The robot's camera head turns on a fixed hollow spindle. This part joins the head's floor to the bearings. Heights are from the floor's underside, on the pan axis.

- Floor: 8 mm thick, with a 72 mm bore and four M4 screws from above on an 82 mm circle, each with a bonded seal under its head. The joint must keep water out.
- Bearings: two 6007 (35 x 62 x 14), the lower from 5 to 19, the upper from 38 to 52, with a loose spacer between their outer rings.
- Shaft seal: 42 x 55 x 7, from -6 to 1.
- Room: the fixed base ends at -15; the spindle's 66 mm flange begins at 68.

The head weighs about 14 kg. Someone may also pull sideways with 100 N, 236 mm up. It turns at up to 10 rpm, outdoors. A worm on the head, 83 mm up, drives it round a fixed wheel of 75.2 mm pitch diameter with up to 16 N m. Yearly need: 200.

The sideways pull puts 100 x (236 - 12) / 33 = 680 N on the upper bearing. The worm pushes with up to 16000 / 37.6 = 426 N, which can add 426 x (83 - 12) / 33 = 920 N. On a seat of 62 x 14 mm the 1600 N together are under 2 MPa, so aluminium 6061 will do. I turn the part from both ends and anodise it black.

Both bearings share one bore of 61.98 mm, cut in one pass, which keeps them in line. A shoulder at 5 mm holds the lower ring. A groove at 52 mm takes a circlip over the upper one. The body ends at 57, clear of the spindle's flange.

Outside, a 71.95 mm pilot centres the part in the floor. A 92 mm flange, 7 mm thick, lies under the floor, so the head's weight rests on it and not on the screws. An O-ring groove from 2.6 to 5.3 mm seals inside the floor's bore. The four screws pass the floor outside that ring, so the bonded seals under their heads must close their holes. Below, a 55 mm bore takes the shaft seal.

The model, in OpenSCAD:

```openscad
// Pan housing.

$fn = 192;
eps = 0.01;

EDGE_BREAK = 0.5;  // lead-in on turned ends and bores
PAN_PILOT = 72;
PAN_BEARINGS = [5, 38];
PAN_CLIP = 52;
PAN_HOUSING_PCD = 82;
// steps of [diameter, from, to]
PAN_HOUSING_OUT = [[92, -7, 0], [PAN_PILOT - 0.05, 0, 57]];
PAN_HOUSING_IN = [[55, -7, PAN_BEARINGS[0]], [61.98, PAN_BEARINGS[0], 57]];  // seal 42x55, bearings 6007
PAN_HOUSING_GROOVE = [65, PAN_CLIP, PAN_CLIP + 2.15];  // DIN 472, 62
PAN_O_GROOVE = [68.9, 2.6, 5.3];

function reversed(list) = [for (k = [len(list) - 1 : -1 : 0]) list[k]];

function stands_out(steps, k, other, way) =
    other < 0 || other >= len(steps) || way * (steps[k][0] - steps[other][0]) > 3 * EDGE_BREAK;

// [r, z] along steps of [diameter, from, to], with a lead-in on each edge that stands out.
function contour(steps, inside = false) =
    let (way = inside ? -1 : 1)
    [for (k = [0 : len(steps) - 1])
        let (r = steps[k][0] / 2, z0 = steps[k][1], z1 = steps[k][2])
        each concat(
            stands_out(steps, k, k - 1, way)
                ? [[r - way * EDGE_BREAK, z0], [r, z0 + EDGE_BREAK]]
                : [[r, z0]],
            stands_out(steps, k, k + 1, way)
                ? [[r, z1 - EDGE_BREAK], [r - way * EDGE_BREAK, z1]]
                : [[r, z1]]
        )];

module circle_of(count, d, start = 45) {
    for (k = [0 : count - 1])
        rotate([0, 0, start + 360 * k / count])
            translate([d / 2, 0, 0])
                children();
}

module barrel(d, z0, z1) {
    translate([0, 0, z0])
        cylinder(d = d, h = z1 - z0);
}

module turned(outside, inside) {
    rotate_extrude()
        polygon(concat(contour(outside), reversed(contour(inside, true))));
}

module ring(bore, outside, z0, z1) {
    rotate_extrude()
        translate([bore / 2, z0])
            square([(outside - bore) / 2, z1 - z0]);
}

difference() {
    turned(PAN_HOUSING_OUT, PAN_HOUSING_IN);
    barrel(PAN_HOUSING_GROOVE[0], PAN_HOUSING_GROOVE[1], PAN_HOUSING_GROOVE[2]);
    ring(PAN_O_GROOVE[0], PAN_PILOT, PAN_O_GROOVE[1], PAN_O_GROOVE[2]);
    circle_of(4, PAN_HOUSING_PCD)
        barrel(4, -7 - eps, eps);
}
```
